Where each arm of a spraying drone leaves its plastic body, a seal must keep out spray, dust and rinsing water. The arm's round nose is 45 mm across. Measured from its axis, the opening's floor lies 26 mm below with 25 mm corner radii, and its sides lean outward by 4° to a half width of 27.5 mm at 17 mm above. From there the removable cover closes it to a half width of 19 mm at 27 mm above, with 6 mm radii. The cover's edge stands 2 mm above the shell's, and the foam strips between them end at the half width of 27.5 mm. The walls are 2 to 2.5 mm thick, but the cover's slope spreads them over about 5 mm along the arm. The seal goes onto the nose from its free end before the body closes round it. Nothing moves in use, and 4,000 are needed a year.

The seal has to fill a gap of 3.5 to 4 mm round the lower half of a fixed nose and nearly 10 mm at the upper corners, and give a little when the cover comes down. Solid EPDM withstands weather and water-based spray. The section is the same all through, so a steel-rule die cuts it from flat sheet and no mould is needed.

The outline follows the opening but is cut 0.6 mm proud all round, and the stretch over the nose pushes it out by about 0.5 mm more. Shell and cover so squeeze it by about 1.1 mm, a quarter of its wall where that is thinnest, which solid rubber bears. The leaning sides help: the body slides up past them and tightens only over the last 16 mm. The joint between shell and cover is the weak spot: the collar slopes inward there, and under the cover's edge its half width is about 27.1 mm, 0.4 mm short of the foam strips. They must be cut 1.5 mm longer at each end, so that they press on the rubber. The bore is 43.9 mm, so the collar stretches by 2.5% on the 45 mm nose and stays put during assembly. A thickness of 6 mm covers the 5 mm over which the walls wander along the arm.

CAD program (OpenSCAD, mm):

```openscad
// Arm collar. The arm's axis is Z, and Y points up on the drone.

$fn = 192;
eps = 0.01;

ARM_Z = 493;
SOCKET_NOSE_D = 45;
RIM_Z = 510;
STRETCH = 1.025;
COLLAR_T = 6;
COLLAR_SQUEEZE = 0.6;
// half width, depth below the axis, and lean of the opening's sides in degrees
COLLAR_HALF = 27.5;
COLLAR_DROP = 26;
COLLAR_LEAN = 4;
COLLAR_SHAPE = [
    [COLLAR_HALF - (RIM_Z - ARM_Z + COLLAR_DROP) * tan(COLLAR_LEAN), -COLLAR_DROP, 25],
    [COLLAR_HALF, RIM_Z - ARM_Z, 0],
    [19, 27, 6]
];

function unit(v) = v / norm(v);

// The arc of radius r that rounds a corner of an anticlockwise polygon.
function bend(before, here, after, r) =
    let (
        come = unit(here - before),
        go = unit(after - here),
        turn = acos(come * go),
        start = here - come * r * tan(turn / 2),
        side = [-come[1], come[0]],
        n = ceil($fn * turn / 360)
    )
    [for (i = [0:n]) let (a = turn * i / n) start + r * (come * sin(a) + side * (1 - cos(a)))];

function whole(half) = concat(
    half,
    [for (i = [len(half) - 1:-1:0]) [-half[i][0], half[i][1], half[i][2]]]
);

// A closed convex polygon; the third number rounds that corner.
module outline(points) {
    n = len(points);
    spots = [for (p = points) [p[0], p[1]]];
    polygon([
        for (i = [0:n - 1])
            let (r = points[i][2])
            each r > 0
                ? bend(spots[(i + n - 1) % n], spots[i], spots[(i + 1) % n], r)
                : [spots[i]]
    ]);
}

module collar() {
    difference() {
        linear_extrude(height = COLLAR_T)
            offset(delta = COLLAR_SQUEEZE)
                outline(whole(COLLAR_SHAPE));
        translate([0, 0, -eps])
            cylinder(d = SOCKET_NOSE_D / STRETCH, h = COLLAR_T + 2 * eps);
    }
}

collar();
```
